Flight electronics on a spraying helicopter sit in a printed tub that is rinsed daily, and the joint under its cover has to keep water and chemicals out. The tub's rim measures 90 x 136 mm outside with 6 mm corner radii; its walls are 2.5 mm thick, and at each corner a screw post reaches in to 34 and 57 mm from the centre lines, with its screw at (±39.5, ±62.5). Round each screw the cover has a 6 mm pip, which lands on the tub when the joint is 1.4 mm high. The cover comes off for service, and 100 boxes are built a year.

The walls are narrow and printed, so the seal must be soft enough to follow them with only four screws. I use closed-cell foam, which doesn't soak up liquid.

It is 2 mm thick when free. The pips stop the cover at 1.4 mm, so the foam is always squeezed by 30%, however hard the screws are turned.

The shape follows the rim: 2.5 mm wide along the walls, widening over the corner posts. Holes of 6.4 mm clear the pips by 0.2 mm all round and leave about 2 mm of foam on every side, so water that creeps down a screw stays outside the box.

It is cut in one piece from self-adhesive sheet, with no joint to leak. Stuck to the tub, it stays in place when the cover is lifted.

CAD program (CadQuery, mm):

```python
"""Box gasket."""

import cadquery as cq

BOX = (90, 136, 57)
BOX_WALL = 2.5
BOX_SCREWS = (39.5, 62.5)
BOX_CORNER = (34, 57)
GASKET = (2, 1.4)
UP = (True, True, False)


def box_plan(height):
    return cq.Workplane("XY").box(BOX[0], BOX[1], height, centered=UP).edges("|Z").fillet(6)


def box_room(height):
    """The plan inside the walls and the corner posts."""
    x, y = (size / 2 - BOX_WALL for size in BOX[:2])
    u, v = BOX_CORNER
    across = cq.Workplane("XY").box(2 * x, 2 * v, height, centered=UP).edges("|Z").fillet(1)
    along = cq.Workplane("XY").box(2 * u, 2 * y, height, centered=UP).edges("|Z").fillet(1)
    post_corners = cq.selectors.BoxSelector((-u - 1, -v - 1, -1), (u + 1, v + 1, height + 1))
    return across.union(along).edges("|Z").edges(post_corners).fillet(3)


def make_box_gasket():
    return (
        box_plan(GASKET[0])
        .cut(box_room(GASKET[0]))
        .faces(">Z")
        .workplane(origin=(0, 0, GASKET[0]))
        .rect(2 * BOX_SCREWS[0], 2 * BOX_SCREWS[1], forConstruction=True)
        .vertices()
        .hole(6.4)
    )


result = make_box_gasket()
```
